Fingers must be kept out of the nip where a conveyor's returning belt runs onto its 48.3 mm support roller, by gaps of 5 mm or less. Measured from the roller's axis, the belt's underside passes 24.15 mm above, falling 0.5 mm in 50 mm toward the tail, the way it runs; the belt is 355.6 mm wide and may drift 35 mm to either side, so nothing may stand in its plane. The roller's two hangers, inner faces 457.2 mm apart, each offer a slot 21.6 mm wide and 3.8 mm high with its middle 28.5 mm below the axis, and they slide separately by up to 4 mm either way, and can turn by 2 degrees in their bolt holes, to skew the roller, which the guard must follow; 300 a year, indoors and dry.

A trough under the roller closes the nip from below and leaves the belt free to drift above it. It is 3.04 mm S235 sheet, laser cut, with both lips folded up at 55 degrees.

The lips end about 50 mm to either side of the roller's axis, where the edge on the in-running side is 4.4 mm under the belt. At that slope they clear the roller by 5.3 mm, and the floor clears it by 2.8 mm. The profile is the same both ways, so it can't be fitted backward.

A tongue 20 mm wide runs 5 mm out at each end, through the hanger's slot. One end is welded there. The other lies loose, so the hangers can be set separately and the guard still moves with the roller. The welded hanger turns with it in its bolt holes, by 1 degree at most.

The lips alone meet the gap only under the belt. Beside it, they stand 30 mm from the bare roller, 25 mm too far, and the nip could be reached from the belt's edge. So a strip of the same sheet, 27 mm wide and as long as the trough, is welded inside each lip, level and flush with the lip's top. It lies 4 mm under the belt. Its lower edge is 21 mm out from the roller's axis and 17.2 mm above it, so 27.1 mm away, which leaves 3 mm to the roller; the loose tongue's play of 0.8 mm neither closes that gap nor takes it past 5 mm. The weld fills the groove between strip and lip, and is ground level to stay clear of the belt. The strips leave only 42 mm between them, so the roller has to go in endwise, before the loose hanger.

The model, in CadQuery:

```python
"""Return guard. A trough round the return roller, whose lips, with a strip welded inside each, keep fingers from the nip; a tongue at each end lies in a hanger's slot, and one end is welded there. x runs along the roller; z counts from the floor's underside, 30 mm below the roller's axis."""

import math

import cadquery as cq

INCH = 25.4
GAUGE = 3.04  # 11 gauge
BEND = 2 * GAUGE  # outside radius
HALF = 9 * INCH  # half the width between frames
RETURN_GUARD_FLOOR = 31
RETURN_GUARD_LIP = 56
RETURN_GUARD_ANGLE = 55
RETURN_GUARD_STRIP = 27  # the width of the strip inside each lip
TONGUE_W = 20
TONGUE_L = 5


def bend(radius, angle):
    """The point of the bend at this radius, so many degrees up from the floor."""
    a = math.radians(angle)
    return (RETURN_GUARD_FLOOR / 2 + radius * math.sin(a), BEND - radius * math.cos(a))


slope = math.radians(RETURN_GUARD_ANGLE)

# Each strip is drawn as one with its lip; the weld fills the groove between them.
trough = (
    cq.Workplane("YZ")
    .lineTo(RETURN_GUARD_FLOOR / 2, 0)
    .threePointArc(bend(BEND, RETURN_GUARD_ANGLE / 2), bend(BEND, RETURN_GUARD_ANGLE))
    .polarLine(RETURN_GUARD_LIP, RETURN_GUARD_ANGLE)
    .polarLine(GAUGE, RETURN_GUARD_ANGLE + 90)
    .line(-RETURN_GUARD_STRIP - GAUGE / math.tan(slope), 0)
    .line(0, -GAUGE)
    .line(RETURN_GUARD_STRIP, 0)
    .polarLine(RETURN_GUARD_LIP - GAUGE / math.sin(slope), RETURN_GUARD_ANGLE + 180)
    .threePointArc(bend(GAUGE, RETURN_GUARD_ANGLE / 2), bend(GAUGE, 0))
    .lineTo(0, GAUGE)
    .close()
    .extrude(HALF, both=True)
    .mirror("XZ", union=True)
)
tongues = cq.Workplane("XY").box(
    2 * (HALF + TONGUE_L), TONGUE_W, GAUGE, centered=(True, True, False)
)

result = trough.union(tongues)
```
